This is the working half of a fan impeller: it takes air in along the axis, turns it outward and adds the pressure. A separate back plate closes it behind. All heights start at the back of the rim.

- Back plate: 180 mm across, a cone rising inward at 21.5° from height 1.6 at the rim. Its back can be reached with tools during assembly. Under each blade it has a raised root 1.4 mm high, with a weld groove 2.6 mm deep from the root's top and 0.15 mm narrower than the blade on each flank.
- The fan's inlet ring has a 128 mm throat and ends at height 60.
- A motor cup of 72 mm diameter turns with the impeller, in the middle.
- Air leaves round the whole rim, without a scroll: at least 600 m³/h free and 750 Pa at no flow.
- 4,400 rpm clockwise, seen from the inlet; tested at 5,280.
- Light, smooth and wipeable.
- Moulds have no slides.
- 50,000 a year.

Without a scroll the pressure must be built inside the wheel, so the seven blades curve backward. Each follows a radius of about 120 mm and meets the rim at about 35° to its tangent.

I mould blades and shroud as one piece in PA6-GF30. The weld then lies on the back plate's gentle cone, where a horn can press. The shroud itself is too steep near the inlet to weld to. The blades stand along the axis with 0.6° of draft, so a plain two-part mould releases them.

The shroud turns the air through an arc of 29 mm radius, from a 135 mm eye at height 62 to a rim at 37. It is 2.3 mm thick, and 1.3 at the edges. At 5,280 rpm the rim's own hoop stress is about 1,360 × 49.8² = 3.4 MPa.

The leading edges are rounded, and inside the eye they stop at height 56, 4 mm below the inlet ring. Each blade ends in a chamfered tongue 2.2 mm high for the weld.

The part in FreeCAD (millimetres):

```python
"""Shroud. The blades are moulded in one with it, so that the weld lies on the gently dished back plate."""

import math
import FreeCAD as App
import Part
from FreeCAD import Vector

WHEEL_R, EYE_R, EYE_Z, OUTLET_Z = 90, 67.5, 62, 37
PLATE_EDGE = 1.6
DISH = 21.5
SHROUD_T, SHROUD_EDGE, SHROUD_BEND = 2.3, 1.3, 29
BLADES, FIRST_BLADE, STAGGER = 7, 23.5, 38
PRESSURE_CENTRE, PRESSURE_R, SUCTION_CENTRE, SUCTION_R = (-8.7, 68.6), 120.1, (-8.2, 69.8), 119.1  # the blade's two faces
NOSE_X, NOSE_Z, NOSE_LEAN, NOSE_SWEEP, NOSE_R, NOSE_BLEND = 31.4, 56, 3, 34, 0.9, 5  # the leading edge
TAIL_SET = 0.5
ROOT_H = 1.4
TONGUE_ARC, TONGUE_H, TONGUE_LEAD = (-69, -38.5), 2.2, 0.5  # shear joint for the ultrasonic weld
DRAFT = 0.6  # on moulded walls
CUP_R = 36
CAST_DRAFT = 2

AXIS = Vector(0, 0, 1)


def lean(height, angle=CAST_DRAFT):
    return height * math.tan(math.radians(angle))


def section(*corners):
    """An outline through corners, as a rule (radius, height); a third number rounds that corner."""
    points = [Vector(c[0], 0, c[1]) for c in corners]
    turns = []
    for i, corner in enumerate(corners):
        point = points[i]
        if len(corner) < 3:
            turns.append((point, None, point))
            continue
        radius = corner[2]
        back = (points[i - 1] - point).normalize()
        ahead = (points[(i + 1) % len(points)] - point).normalize()
        half = back.getAngle(ahead) / 2
        setback = radius / math.tan(half)
        middle = point + (back + ahead).normalize() * (radius / math.sin(half) - radius)
        turns.append((point + back * setback, middle, point + ahead * setback))
    edges = []
    for (start, middle, end), following in zip(turns, turns[1:] + turns[:1]):
        if middle is not None:
            edges.append(Part.Arc(start, middle, end).toShape())
        edges.append(Part.LineSegment(end, following[0]).toShape())
    return Part.Face(Part.Wire(edges))


def revolved(profile):
    """A profile turned about the wheel's axis, with the seam clear of the blade."""
    return profile.rotated(Vector(), AXIS, 90).revolve(Vector(), AXIS, 360)


def plate_z(r):
    """Height of the dished back plate's air side."""
    return PLATE_EDGE + lean(WHEEL_R - r, DISH)


def shroud_arc(depth=0):
    """The shroud's air side from the rim to the eye, or an arc so deep in its wall."""
    start, end = Vector(WHEEL_R, 0, OUTLET_Z + depth), Vector(EYE_R + depth, 0, EYE_Z)
    radius = SHROUD_BEND - depth
    chord = end - start
    sagitta = radius - math.sqrt(radius ** 2 - (chord.Length / 2) ** 2)
    middle = (start + end) * 0.5 + Vector(-chord.z, 0, chord.x).normalize() * sagitta
    return Part.Arc(start, middle, end).toShape()


def dish(height):
    """All that lies under a cone so high above the back plate's air side."""
    return revolved(section((0, -1), (WHEEL_R, -1), (WHEEL_R, PLATE_EDGE + height), (CUP_R, plate_z(CUP_R) + height),
                            (0, plate_z(CUP_R) + height)))


def on_dish(part, height):
    """The long curved edges so high above the back plate."""
    curves = []
    for e in part.Edges:
        middle = e.valueAt((e.FirstParameter + e.LastParameter) / 2)
        if e.Length > 10 and abs(middle.z - plate_z(math.hypot(middle.x, middle.y)) - height) < 0.01:
            curves.append(e)
    return curves


def each_blade(shape):
    return [shape.rotated(Vector(), AXIS, FIRST_BLADE + n * 360 / BLADES) for n in range(BLADES)]


def nose_outline():
    """The swept leading edge, seen across the blade."""
    return section((NOSE_X, 0), (WHEEL_R, 0), (WHEEL_R, NOSE_Z), (NOSE_X + lean(NOSE_Z, NOSE_LEAN), NOSE_Z, NOSE_SWEEP))


def flank(centre, radius, draft):
    """The leaning cylinder that one of a blade's faces lies on."""
    cylinder = Part.makeCylinder(radius, 3 * EYE_Z, Vector(0, 0, -1.5 * EYE_Z))
    turn = App.Rotation(AXIS, STAGGER) * App.Rotation(Vector(1, 0, 0), draft)
    return cylinder.transformed(App.Placement(Vector(centre[0], centre[1], 0), turn).toMatrix())


def vane():
    """What lies between a blade's two faces. It is drafted toward the back plate."""
    tail, slope = WHEEL_R - TAIL_SET, lean(EYE_Z / 2, DRAFT)
    wall = Part.makeCone(tail - slope, tail + slope, EYE_Z, Vector(), AXIS, 120).rotated(Vector(), AXIS, -90)
    wall = wall.common(flank(PRESSURE_CENTRE, PRESSURE_R, DRAFT))
    return wall.cut(flank(SUCTION_CENTRE, SUCTION_R, -DRAFT))


def seam():
    """The stretch of a blade's root that is welded."""
    start, end = TONGUE_ARC
    sector = Part.makeCylinder(2 * WHEEL_R, OUTLET_Z, Vector(), AXIS, end - start)
    return sector.rotated(Vector(), AXIS, start).translated(Vector(PRESSURE_CENTRE[0], PRESSURE_CENTRE[1], 0))


def blade():
    """It has a rounded nose, runs up into the eye, and ends below in a chamfered tongue of its whole thickness."""
    nose = nose_outline().translated(Vector(0, -WHEEL_R, 0)).extrude(Vector(0, 2 * WHEEL_R, 0))
    foil = vane().common(nose)
    flanks = sorted(foil.Faces, key=lambda f: f.Area)[-2:]
    foil = foil.makeFillet(NOSE_R, [e for f in flanks for e in f.Edges if e.CenterOfMass.z > 1
                                    and math.hypot(e.CenterOfMass.x, e.CenterOfMass.y) < WHEEL_R - 2])
    eye = revolved(section((EYE_R - NOSE_BLEND, NOSE_Z - 8), (WHEEL_R, NOSE_Z - 8), (WHEEL_R, EYE_Z), (EYE_R + 0.3, EYE_Z),
                           (EYE_R - 0.2, NOSE_Z, NOSE_BLEND)))
    foil = foil.fuse(vane().common(eye)).removeSplitter()
    top = shroud_arc(SHROUD_EDGE / 2)
    below = Part.makePolygon([top.valueAt(top.LastParameter), Vector(0, 0, EYE_Z), Vector(0, 0, 0), Vector(WHEEL_R, 0, 0),
                              top.valueAt(top.FirstParameter)])
    foil = foil.common(revolved(Part.Face(Part.Wire([top] + below.Edges))))
    foil = foil.cut(dish(ROOT_H - TONGUE_H)).cut(dish(ROOT_H).cut(seam()))
    return foil.makeChamfer(TONGUE_LEAD, on_dish(foil, ROOT_H - TONGUE_H))


inner = shroud_arc()
middle = inner.valueAt((inner.FirstParameter + inner.LastParameter) / 2)
crown = middle + (inner.Curve.Center - middle).normalize() * SHROUD_T
rim_edge, eye_edge = Vector(WHEEL_R, 0, OUTLET_Z + SHROUD_EDGE), Vector(EYE_R + SHROUD_EDGE, 0, EYE_Z)
wall = Part.Wire([
    inner,
    Part.LineSegment(inner.valueAt(inner.LastParameter), eye_edge).toShape(),
    Part.Arc(eye_edge, crown, rim_edge).toShape(),
    Part.LineSegment(rim_edge, inner.valueAt(inner.FirstParameter)).toShape(),
])
shroud = Part.Face(wall).revolve(Vector(), AXIS, 360)

result = shroud.multiFuse(each_blade(blade())).removeSplitter()
Part.show(result)
```
